A small pivot is wanted for the control linkages of a drone. At each end of a pushrod, a plastic rod end must swing freely on a 3 mm thick aluminium arm without rattling.

Datum: the face of the arm. The rod end lies against it, 3 mm wide, with a 3 mm bore and a 6 mm outside diameter. The arm has an M2 through thread. The eye turns about 20° either way, many times a minute.

A stalled servo pushes with 0.5 N m on a 12 mm arm, 42 N. It is fitted and removed from outside with a small screwdriver, in a wing that sees outdoor air. There are two pivots for each of four surfaces: 320 a year for 40 aircraft.

An ordinary M2 screw would leave 1 mm of slack in the eye and clamp it. A shoulder screw solves both: the shoulder bottoms on the arm and the eye turns on it.

I turn it from free-cutting 303 stainless bar and passivate it. The shoulder is 2.98 mm in diameter, for 0.02 mm of play in the bore, and 3.4 mm long, so a 3 mm eye keeps 0.4 mm of end float. The 5 mm head retains the eye and has a 1 mm screwdriver slot.

The M2 thread reaches 3.3 mm, right through the arm. A relief groove 0.9 mm wide lets the shoulder seat flat; its neck is 1.48 mm. If the seat gave no support at all, the pin would be held only at its first thread, 0.9 mm inside the arm, and a stalled servo would bend that neck with 42 × (1.7 + 0.9) = 109 N mm, or about 340 MPa. Annealed 303 yields near 240 MPa, so a loose pin would bend. Seated tight, the shoulder's face takes much of it. That face, a ring of 3.8 mm² with a section modulus of 2.07 mm³, stays closed against 42 × 1.7 = 71 N mm if it is pressed on with 71 × 3.8 / 2.07 = 130 N. Tightening to 0.08 N m gives about 80 / (0.2 × 2) = 200 N. Medium thread-locker, on the thread only, keeps the turning eye and vibration from backing the pin out.

CAD program (OpenSCAD, mm):

```openscad
// Surface link pin.

$fn = 96;

// Shoulder screw
thread = 2;
pitch = 0.4;
tip_length = 3.3;
d = 2.98;
length = 3.4;
head = 5;
high = 1.6;

slot_width = 1;
slot_depth = 0.8;
lead_in = 0.3;

// Diameter and width of the groove between a shoulder screw's thread and its shoulder.
neck = thread - 1.3 * pitch;
relief_width = 0.9;

// Its origin is under the head, and the shank points to -z.
module shoulder_screw() {
    tip = -length - tip_length;
    r = thread / 2;

    difference() {
        rotate_extrude()
            polygon([
                [0, tip],
                [r - lead_in, tip],
                [r, tip + lead_in],
                [r, -length - relief_width],
                [neck / 2, -length - relief_width],
                [neck / 2, -length],
                [d / 2, -length],
                [d / 2, 0],
                [head / 2, 0],
                [head / 2, high],
                [0, high]
            ]);

        translate([0, 0, high])
            cube([head + 1, slot_width, 2 * slot_depth], center = true);
    }
}

shoulder_screw();
```
